- Joins a robot's forearm to its swinging hand and houses the mitre gears between them. Datum: wrist centre, where the two axes cross.
- Behind: a gearbox output face at 265 mm, with a 158 mm nose and twelve M8 threads on a 140 mm circle.
- Left: a gearbox seated at 88 mm; spigot 140 mm, 25 mm deep; case 205 mm; twelve M8 on 186 mm.
- Right: the hand's bearing, 60 mm bore, from 72 to 82 mm, and its shaft seal, also 60 mm, from 83 to 93 mm. Inside them a cross shaft runs in two 42 mm bearings between 54 and 88 mm.
- Drive shaft from behind: a 55 mm bearing, 76 to 86 mm back, fitted from the front.
- Mitre gears: 94 mm across, in grease.
- The hand leaves a 164 mm bore around the middle.
- The hand swings 125° each way. Two rubber stops, 32 × 38 × 5 mm, are glued to the neck above and below, 140 mm back and 46 mm from its axis.
- Peak torque 3,400 N m about either axis.
- 40 a year.

Five bearing and gearbox seats must stay true to one point, so I want them in one piece. The inside is a set of crossing rooms that only a core can form. That means a sand casting, in ductile iron because the neck bends hard.

The middle is a barrel, 156 mm outside with a 138 mm room. It clears the hand by 4 mm all round and holds the gears and their grease. On the left it widens to a 232 mm disc for the gearbox. On the right a turned journal carries the hand's bearing, with the cross shaft's bearings inside it.

Behind the barrel the neck slims to about 96 × 86 mm around a 60 mm bore, which leaves room for the hand to swing. Taken as an ellipse, it sees 3.4 × 10⁶ / 54,900 = 62 MPa at peak torque.

The front of the barrel has a 62 mm bore. The shaft and its 55 mm bearing go in there, and a cap then seals it. All seats are machined.

The model, in FreeCAD:

```python
"""Wrist housing."""

import math
import FreeCAD as App
import Part
from FreeCAD import Vector

X, Y, Z = Vector(1, 0, 0), Vector(0, 1, 0), Vector(0, 0, 1)
STOCK = 3  # left on a casting wherever it is machined
LEAD = 0.5  # lead-in chamfer of seats and shaft ends
SNUG = 0.01  # a bearing's seat on a shaft is k5; its outer ring slides into an H7 bore, so that the balls keep their clearance
PITCH = {3: 0.5, 4: 0.7, 5: 0.8, 6: 1, 8: 1.25, 10: 1.5, 12: 1.75, 16: 2, 20: 2.5, 24: 3, 30: 2}
CLEARANCE = {3: 3.4, 4: 4.5, 5: 5.5, 6: 6.6, 8: 9, 10: 11, 12: 13.5, 16: 17.5, 20: 22, 24: 25}


def frame(origin, x_dir, z_dir):
    return App.Placement(origin, App.Rotation(x_dir, z_dir.cross(x_dir), z_dir, "ZXY"))


def at_x(x, y=0, z=0, way=1):
    return frame(Vector(x, y, z), Y, X * way)


def at_y(y, x=0, z=0, way=1):
    return frame(Vector(x, y, z), X, Y * way)


def at_z(z, x=0, y=0, way=1):
    return frame(Vector(x, y, z), X, Z * way)


def offset(plane, d):
    return plane * App.Placement(Z * d, App.Rotation())


def normal(plane):
    return plane.Rotation.multVec(Z)


def ring(plane, d, count, angle=0):
    """A bolt circle: the angle, repeated count times round it."""
    turns = [math.radians(angle + 360 * k / count) for k in range(count)]
    return [plane.multVec(Vector(d / 2 * math.cos(t), d / 2 * math.sin(t), 0)) for t in turns]


J4_REDUCER = {"nose": 158, "out": 50, "output_circle": 140, "output_grip": 33}
J5_REDUCER = {"spigot": 140, "sunk": 25, "case_circle": 186, "case_grip": 17, "case_length": 30}
FOREARM = 1280
ROLL_SEAT = at_x(965)
NECK = [(-236, -60, 60, -60, 60, 2), (-200, -59, 59, -58, 58, 2.2), (-150, -53, 53, -51, 51, 2.6), (-100, -48, 48, -43, 43, 3), (-55, -50, 50, -45, 45, 3)]
BARREL_D, BARREL_ROOM, BARREL_Y, WRIST_DISC = 156, 138, (-62, 62), 232
BEND_SEAT = at_y(88)
LARGE_MITRE = (36, 35, 36, 68)
LARGE_PINION = (*LARGE_MITRE[:3], 74)
SHIM = (45, 35.1, 2)
NOSE_CIRCLIP = (58, 48, 2)
CROSS_CIRCLIP = (44.5, 36.3, 1.75)
NOSE_SHOULDER, BARREL_CAP, BARREL_CAP_X = 50, (62, 8), 71  # the shafts go in at the barrel's front, which a cap then seals
CROSS_WALL = 50
CROSS_BEARINGS = (54, 76)
CROSS_END = 94
PIVOT_Y = 72


def disc(plane, d, z0, z1):
    return Part.makeCylinder(d / 2, z1 - z0, plane.multVec(Z * z0), normal(plane))


def outline(corners, up=Z):
    """A face through corners (u, v) or (u, v, radius)."""
    points = [X * c[0] + up * c[1] for c in corners]
    trims = []
    for i, c in enumerate(corners):
        p = points[i]
        if len(c) < 3:
            trims.append([p])
            continue
        r = c[2]
        a = (points[i - 1] - p).normalize()
        b = (points[(i + 1) % len(points)] - p).normalize()
        half = a.getAngle(b) / 2
        reach = r / math.tan(half)
        middle = p + (a + b).normalize() * (r / math.sin(half) - r)
        trims.append([p + a * reach, middle, p + b * reach])
    edges = []
    for trim, following in zip(trims, trims[1:] + trims[:1]):
        if len(trim) == 3:
            edges.append(Part.Arc(*trim).toShape())
        edges.append(Part.LineSegment(trim[-1], following[0]).toShape())
    return Part.Face(Part.Wire(edges))


def oblong(length, width, r):
    return [(i * length / 2, j * width / 2, r) for i, j in ((-1, -1), (1, -1), (1, 1), (-1, 1))]


def prism(plane, corners, height):
    """An extruded outline."""
    return outline(corners, Y).extrude(Z * height).transformed(plane.toMatrix())


def slab(corners, y0, y1):
    """An outline in x and z, extruded along y."""
    return outline(corners).translated(Y * y0).extrude(Y * (y1 - y0))


def turned(plane, profile):
    """A profile of (diameter, z) or (diameter, z, radius), revolved about the plane's normal."""
    half = outline([(p[0] / 2, *p[1:]) for p in profile])
    return half.revolve(Vector(0, 0, 0), Z, 360).transformed(plane.toMatrix())


def cutter(point, out, d, depth):
    return Part.makeCylinder(d / 2, depth + 0.5, point - out * depth, out)


def holes(points, out, d, depth, kind="through"):
    """Like holes that open toward out. kind: through, flat, tap or tap through."""
    if kind != "tap":
        return [cutter(p, out, d, depth + 0.5 * ("through" in kind)) for p in points]
    # the core hole goes deeper
    return [cutter(p, out, d, depth).fuse(cutter(p, out, d - PITCH[d], depth + 2 * PITCH[d])) for p in points]


def seat(plane, d, depth, island=0, lead=LEAD):
    """A round recess below a plane. island: a spigot left standing."""
    rim = [(d, -lead), (d + 2 * lead + 1, 0.5)] if lead else [(d, 0.5)]
    middle = [(island - 2 * LEAD - 1, 0.5), (island, -LEAD)] if island else [(0, 0.5)]
    return turned(plane, [(island, -depth), (d, -depth), *rim, *middle])


def groove(plane, d, width):
    """A groove below a plane, in a bore."""
    return disc(plane, d, -width, 0)


def faced(plane, d, island=0, height=STOCK):
    """A round face, machined down to the plane."""
    return seat(offset(plane, height), d, height, island, 0)


def spline(points, start, end):
    """A cubic curve through points at the parameters 0, 1, 2..., with start and end as its full end derivatives."""
    first, last = points[0] + start * (1 / 3), points[-1] - end * (1 / 3)
    sides = [p * 6 for p in points[1:-1]]
    sides[0] = sides[0] - first * 1.5
    sides[-1] = sides[-1] - last * 1.5
    pivots = [3.5, *[4] * (len(sides) - 2), 3.5]
    for i in range(1, len(sides)):
        sides[i] = sides[i] - sides[i - 1] * (1 / pivots[i - 1])
        pivots[i] -= 1 / pivots[i - 1]
    inner = [sides[-1] * (1 / pivots[-1])]
    for side, pivot in zip(sides[-2::-1], pivots[-2::-1]):
        inner = [(side - inner[0]) * (1 / pivot), *inner]
    curve = Part.BSplineCurve()
    curve.buildFromPolesMultsKnots([points[0], first, *inner, last, points[-1]], [4, *[1] * len(sides), 4],
                                   [float(k) for k in range(len(points))], False, 3)
    return curve


def rib_section(x, y0, y1, z0, z1, n):
    """A link's outline across x. n: 2 is an ellipse, 6 nearly square."""
    edges = []
    for way in (1, -1):
        turns = [k * math.pi / 400 for k in range(401)]
        fine = [Vector(x, (y0 + y1) / 2 + (y1 - y0) / 2 * math.copysign(abs(math.cos(t)) ** (2 / n), math.cos(t)),
                       (z0 + z1) / 2 + way * (z1 - z0) / 2 * round(math.sin(t), 9) ** (2 / n)) for t in turns]
        run = [0]
        for a, b in zip(fine, fine[1:]):
            run.append(run[-1] + (b - a).Length)
        points = [fine[0]]
        for k in range(1, 16):
            s = run[-1] * k / 16
            i = sum(r <= s for r in run) - 1
            points.append(fine[i] + (fine[i + 1] - fine[i]) * ((s - run[i]) / (run[i + 1] - run[i])))
        points.append(fine[-1])
        edges.append(spline(points, Z * (way * run[-1] / 16), Z * (-way * run[-1] / 16)).toShape())
    return Part.Wire(edges)


def sculpted(rows, count=16):
    """A smooth body through rows (x, y0, y1, z0, z1, n), lofted at even steps along curves that never overshoot them."""
    rates = [[(v - u) / (b[0] - a[0]) for u, v in zip(a, b)] for a, b in zip(rows, rows[1:])]
    slopes = [rates[0], *([2 * p * q / (p + q) if p * q > 0 else 0 for p, q in zip(a, b)] for a, b in zip(rates, rates[1:])), rates[-1]]
    ribs = []
    for i in range(count):
        x = rows[0][0] + (rows[-1][0] - rows[0][0]) * i / (count - 1)
        k = min(sum(r[0] <= x for r in rows), len(rates)) - 1
        h = rows[k + 1][0] - rows[k][0]
        t = (x - rows[k][0]) / h
        ribs.append(rib_section(*[(1 + 2 * t) * (1 - t) ** 2 * a + t * (1 - t) ** 2 * h * p + t * t * (3 - 2 * t) * b + t * t * (t - 1) * h * q
                                  for a, b, p, q in zip(rows[k], rows[k + 1], slopes[k], slopes[k + 1])]))
    return Part.makeLoft(ribs, True, False, False, 8)


def reducer_seat(r, plane, face):
    """What a housing needs to take a reducer's case."""
    depth = r["case_length"] - r["case_grip"] + 2 * PITCH[8]
    return [faced(plane, face), seat(plane, r["spigot"], r["sunk"] + 2),
            *holes(ring(plane, r["case_circle"], 12), normal(plane), 8, depth, "tap")]


def grease_holes(depth, plane):
    """A way into a gear room: grease goes in at a nipple, and out where a plug is taken away."""
    return [*holes([plane.Base], normal(plane), 5, depth), *holes([plane.Base], normal(plane), 6, 9, "tap")]


BEARINGS = {"6004": (20, 42, 12), "6812": (60, 78, 10), "6907": (35, 55, 10)}
J5_NOSE = FOREARM - LARGE_PINION[3] - SHIM[2] - BEARINGS["6907"][2]
WRIST_SEAT = at_x(ROLL_SEAT.Base.x - FOREARM)
WRIST_BACK = at_x(WRIST_SEAT.Base.x + J4_REDUCER["out"] - 4, way=-1)
# neck and barrel share their grease, through an open bearing
WRIST_NIPPLE = at_y(-60, -178, way=-1)
WRIST_PLUG = App.Placement(Vector(0, 0, 0), App.Rotation(Y, 50)) * at_x(BARREL_D / 2)
WRIST_STOPS = [at_z(s * 46, -140, way=s) for s in (1, -1)]


def cross_bore(x):
    """Takes a cross shaft's two bearings, between a lip and a circlip."""
    mouth = at_y(-CROSS_END, x, way=-1)
    return [*holes([mouth.Base], Y * -1, 36, CROSS_END - CROSS_WALL + 1, "flat"),
            seat(mouth, BEARINGS["6004"][1], CROSS_END - CROSS_BEARINGS[0]),
            groove(at_y(-CROSS_BEARINGS[1] - 13.85, x, way=-1), CROSS_CIRCLIP[0], 1.85)]


NOSE_X = J5_NOSE - FOREARM
NECK_END = NOSE_X - 8
WRIST_JACKS = holes([WRIST_BACK.multVec(Y * (s * 87)) for s in (-1, 1)], X * -1, 6.6, 24)  # tooling holes
WRIST_HOUSING_CUTS = [
    *WRIST_JACKS,
    faced(WRIST_BACK, 202),
    seat(WRIST_BACK, J4_REDUCER["nose"], 4),
    *holes([X * NECK_END], X * -1, NOSE_SHOULDER, 28, "flat"),
    seat(at_x(BARREL_D / 2), BARREL_CAP[0], 18, lead=0),
    seat(at_x(-BARREL_ROOM / 2), BEARINGS["6907"][1], -BARREL_ROOM / 2 - NOSE_X, lead=0),
    groove(at_x(NOSE_X + BEARINGS["6907"][2] + 2.15), NOSE_CIRCLIP[0], 2.15),
    *holes(ring(offset(WRIST_SEAT, J4_REDUCER["out"]), J4_REDUCER["output_circle"], 12, 15), X * -1, CLEARANCE[8], J4_REDUCER["output_grip"]),
    *reducer_seat(J5_REDUCER, BEND_SEAT, WRIST_DISC + 8),
    faced(at_y(-CROSS_END, way=-1), 80),
    faced(at_y(-PIVOT_Y, way=-1), 110, island=BEARINGS["6812"][0] + SNUG, height=CROSS_END - PIVOT_Y),
    *cross_bore(0),
    *grease_holes(22, WRIST_NIPPLE),
    *holes([WRIST_PLUG.Base], normal(WRIST_PLUG), 6, (BARREL_D - BARREL_ROOM) / 2, "tap through")]


def wrist_housing_casting():
    back = WRIST_BACK.Base.x
    heads = back + 4 + J4_REDUCER["output_grip"]
    core = J5_REDUCER["spigot"] - 2 * STOCK
    nose = J4_REDUCER["nose"] - 2 * STOCK
    part = turned(at_x(0), [(0, back - STOCK), (194, back - STOCK), (192, back + 20, 5), (168, back + 24, 3), (164, heads, 3), (0, heads)])
    barrel = turned(at_y(0), [(0, -CROSS_END - STOCK), (66, -CROSS_END - STOCK), (66, BARREL_Y[0]), (BARREL_D, BARREL_Y[0], 14), (BARREL_D, BARREL_Y[1] - 10), (BARREL_D + 20, BARREL_Y[1]),
                              (WRIST_DISC, BARREL_Y[1], 8), (WRIST_DISC, BEND_SEAT.Base.y + STOCK), (0, BEND_SEAT.Base.y + STOCK)])
    for solid in (barrel, sculpted(NECK), disc(WRIST_NIPPLE, 22, -12, 0)):
        part = part.fuse(solid).removeSplitter()
    for stop in WRIST_STOPS:
        part = part.cut(prism(stop, oblong(36, 42, 6), 10))
    part = part.cut(turned(at_y(0), [(0, -CROSS_WALL), (BARREL_ROOM, -CROSS_WALL, 8), (BARREL_ROOM, 50), (core, 54), (core, 100), (0, 100)]))
    part = part.cut(turned(at_x(0), [(0, back - 5), (nose, back - 5), (nose, back + 1), (92, back + 1), (90, -200, 50), (60, -105), (60, NECK_END), (0, NECK_END)]))
    part = part.cut(turned(at_x(-BARREL_ROOM / 2), [(0, -1), (53, -1), (61, 3), (61, 12), (0, 12)]))  # leads the bearing in
    part = part.fuse(slab([(BARREL_CAP_X - 10, -35), (BARREL_CAP_X + 1, -18), (BARREL_CAP_X + 1, 18), (BARREL_CAP_X - 10, 35)], -38, 38)).removeSplitter()
    return part.cut(disc(at_x(0), BARREL_CAP[0] - 2 * STOCK, 0, BARREL_D)).removeSplitter()


result = wrist_housing_casting().cut(WRIST_HOUSING_CUTS).removeSplitter()
Part.show(result)
```
